- Job: the face that a 300 mm wafer lies on, and that spreads vacuum over the wafer's back.
- Wafer: SEMI M1, rounded edge, notch up to 1.25 mm deep, laid on within 0.3 mm of centre.
- Seat: a flat aluminium recess, 302 mm in diameter and 5.2 mm deep. Grooves 4 mm wide in its floor bring the vacuum. 0.2 mm of soft adhesive covers the lands between them.
- The wafer face must stand 1 mm above the recess's rim.
- Grip: at least 4,000 N at -67 kPa, with little leakage past a wafer.
- With no wafer on it, 20 l/min of air must pass at under 2 kPa, so that a pressure switch can tell.
- Flat within 3 µm; no metal may touch the wafer.
- Clean room at 20 to 24 °C; wiped with isopropanol.
- 60 a year.

Grip over nearly the whole wafer, without metal, points to a porous ceramic. I take alumina with 40% open pores of 25 µm, pressed and fired with a pore former, then ground.

The recess, the adhesive and the 1 mm stand-up make the plate 6 mm thick. Its 301 mm diameter leaves 0.5 mm all round.

The pores are open over 296 mm. Off centre by 0.3 mm, the bottom of the wafer's notch comes to 148.45 mm from the axis, so a 148 mm radius stays covered. The grip is 68,800 mm² x 0.067 MPa = 4,600 N.

Outside 296 mm the face falls away in a bevel 0.3 mm deep. Epoxy shuts the bevel and the rim against leaks, and the fall keeps nearly all of it off the wafer. The bevel is ground after the face, not pressed in: it runs out 2.2 mm for its 0.3 mm of depth, so 0.1 mm more off the face would move a pressed edge out by 0.7 mm, and the notch leaves only 0.45 mm. The 0.03 mm or so that lapping takes moves the edge by 0.2 mm. The face is lapped last, once the plate is bonded, because bonding can move it.

The model, in CadQuery:

```python
"""Porous plate, upside down: the wafer face is at z = 0 and the bonded back at z = 6."""

import cadquery as cq

POROUS_D = 301
POROUS_EDGE = 0.3
POROUS_OPEN_D, POROUS_BEVEL = 296, 0.3  # the open pores end inside the wafer's edge and notch; epoxy shuts bevel and rim
POROUS_T = 6

POROUS_RIM = [
    (POROUS_OPEN_D / 2, 0),
    (POROUS_D / 2 - POROUS_EDGE, POROUS_BEVEL),
    (POROUS_D / 2, POROUS_BEVEL + POROUS_EDGE),
    (POROUS_D / 2, POROUS_T - POROUS_EDGE),
    (POROUS_D / 2 - POROUS_EDGE, POROUS_T),
]

plate = (
    cq.Workplane("XZ")
    .polyline([(0, 0), *POROUS_RIM, (0, POROUS_T)])
    .close()
    .revolve(360, (0, 0), (0, 1))
)

result = plate
```
